- Carries a motor and propeller at the end of a drone's arm. Datum: the tube's inner end, x outward.
- Inner end: sits 50 mm deep in a socket with a 30.15 mm bore. The socket has M2.5 screws at x = 44 on both sides and at x = 17 on top.
- Outer end: held by a clamp for 30 mm tube from x = 285 to 339. It has M3 screws at x = 292 on both sides.
- The rotor's axis is at x = 392. It lifts with up to 108 N, and motor, mount and propeller weigh about 1.1 kg.
- The rotor turns at 35 to 47 Hz in hover, and the arm must not sway at that rate.
- Two 4 mm leads and a 2 mm signal pair pass inside.
- Pesticide mist; 800 a year.

The socket and clamp fix the outside at 30 mm and the length at 339 mm, so the wall and the alloy are what I can choose.

Strength asks for little. At the socket's mouth the moment is 108 N x 342 mm = 37 N m. A 0.8 mm wall has a section modulus of 522 mm³, which gives 71 MPa, far below what 7075-T6 stands.

The sway settles the wall. With 1.1 kg at the rotor's axis, 0.8 mm gives about 31 Hz on a rigid root, under the rotor's band. A 1.2 mm wall would give 37 Hz, right inside it. The margin is small and wants a shake test.

The tube is sawn from drawn stock, drilled and anodised. The side holes lie at mid-height, where lifting puts almost no stress, and the single top hole lies deep in the socket. They are 2.8 and 3.3 mm, so each screw's shank passes through as a pin. The 28.4 mm bore passes the leads easily.

CAD program (CadQuery, mm):

```python
"""Arm tube."""

import cadquery as cq

ROTOR_R = 630
PIVOT_R = 233
SOCKET_SEAT = 5
SOCKET_SCREW = 2.5
SOCKET_SIDE_PIN_X, SOCKET_TOP_PIN_X = 49, 22
ARM_D = 30
ARM_WALL = 0.8
SLEEVE_SEAT = -53
SLEEVE_PIN_X = -100
ARM_LENGTH = ROTOR_R + SLEEVE_SEAT - PIVOT_R - SOCKET_SEAT

# Pin holes through both sides of the tube
side_pins = [
    (SOCKET_SIDE_PIN_X - SOCKET_SEAT, SOCKET_SCREW + 0.3),
    (ARM_LENGTH + SLEEVE_PIN_X - SLEEVE_SEAT, 3.3),
]

tube = (
    cq.Workplane("YZ")
    .circle(ARM_D / 2)
    .circle(ARM_D / 2 - ARM_WALL)
    .extrude(ARM_LENGTH)
)
for x, d in side_pins:
    tube = tube.cut(cq.Workplane("XZ").center(x, 0).circle(d / 2).extrude(ARM_D, both=True))

# Pin hole through the top wall only
tube = tube.cut(
    cq.Workplane("XY")
    .center(SOCKET_TOP_PIN_X - SOCKET_SEAT, 0)
    .circle((SOCKET_SCREW + 0.3) / 2)
    .extrude(ARM_D)
)

result = tube
```
